The plastic front cover of a warehouse truck is screwed on at its upper edge. This part, one on each side, stands on a steel shelf and takes two of those screws.

- Datum: the shelf's top face and the rear screw.
- Rear M6 screw 58 above the shelf; the other 65 further forward and 44 above it. Both enter horizontally from outside.
- The cover's flat inner wall lies against the part's outer face, which stands 1 beyond the shelf's edge.
- The cover's top edge runs about 24 above both screws, falling 12° toward the front; another cover begins just over it.
- Someone leaning on the cover can put 500 N on one screw.
- The cover comes off for service, so the threads are used often.
- 240 a year.

The screws lie in one flat wall, so a flat plate standing on the shelf reaches both without a bend. It is laser-cut from 6 mm S235.

The thickness serves the threads: M6 in 6 mm of steel has six full turns, enough for repeated service without inserts. The plate is 92 long, with 13 to 14 mm beyond each screw. Its top edge slopes with the cover's edge and stays about 12 below it, hidden and clear of the upper cover. The two top corners have a radius of 6.

Leaning is worst at the higher screw: 500 x 58 = 29 N m at the shelf. A root 92 x 6 has 552 mm³, giving about 53 MPa. The weld is the weaker: the cover leaves no room for a fillet outside, so the plate gets one inside, with a throat of 4, returned round both ends but short of the outer face. The inner run alone has 92 x 4²/6 = 245 mm³, giving about 118 MPa, which a weld on S235 still bears.

The holes are drilled 5 and tapped in a jig after the plate is welded down, so that welding distortion doesn't move them away from the cover's holes. The laser leaves them out, since a tap would follow a hole that has moved.

The model, in build123d:

```python
"""Side tab, lying flat: x runs forward, y up and z through the plate.

The shelf's top face is at y = 1250, the rear screw at x = 110, y = 1308.
"""

from build123d import *

TOP_SHELF_Z = 1250
TAB_T = 6
COVER_SIDE_SCREWS = [(110, 1308), (175, 1294)]
CUT = Mode.SUBTRACT


def outline(*corners):
    """A closed outline; a third number rounds that corner."""
    with BuildSketch() as sketch:
        Polygon(*[c[:2] for c in corners], align=None)
        for x, y, radius in (c for c in corners if len(c) == 3):
            fillet(sketch.vertices().sort_by_distance((x, y, 0))[0], radius)
    return sketch.sketch


def pad(sketch, height, plane=Plane.XY, mode=Mode.ADD):
    """Extrudes a sketch from a plane."""
    extrude(plane * sketch, amount=height, dir=plane.z_dir, mode=mode)


def boss(d, z0, z1, points=((0, 0),), plane=Plane.XY, mode=Mode.ADD):
    """Cylinders between two heights over a plane."""
    with BuildSketch() as sketch:
        with Locations(*points):
            Circle(d / 2)
    pad(sketch.sketch, z1 - z0, plane.offset(z0), mode)


def bore(d, z0, z1, points=((0, 0),), plane=Plane.XY):
    boss(d, z0, z1, points, plane, CUT)


with BuildPart() as part:
    pad(outline((96, TOP_SHELF_Z), (188, TOP_SHELF_Z), (188, 1304, 6), (96, 1323, 6)), TAB_T)
    bore(6, 0, TAB_T, COVER_SIDE_SCREWS)

result = part.part
```
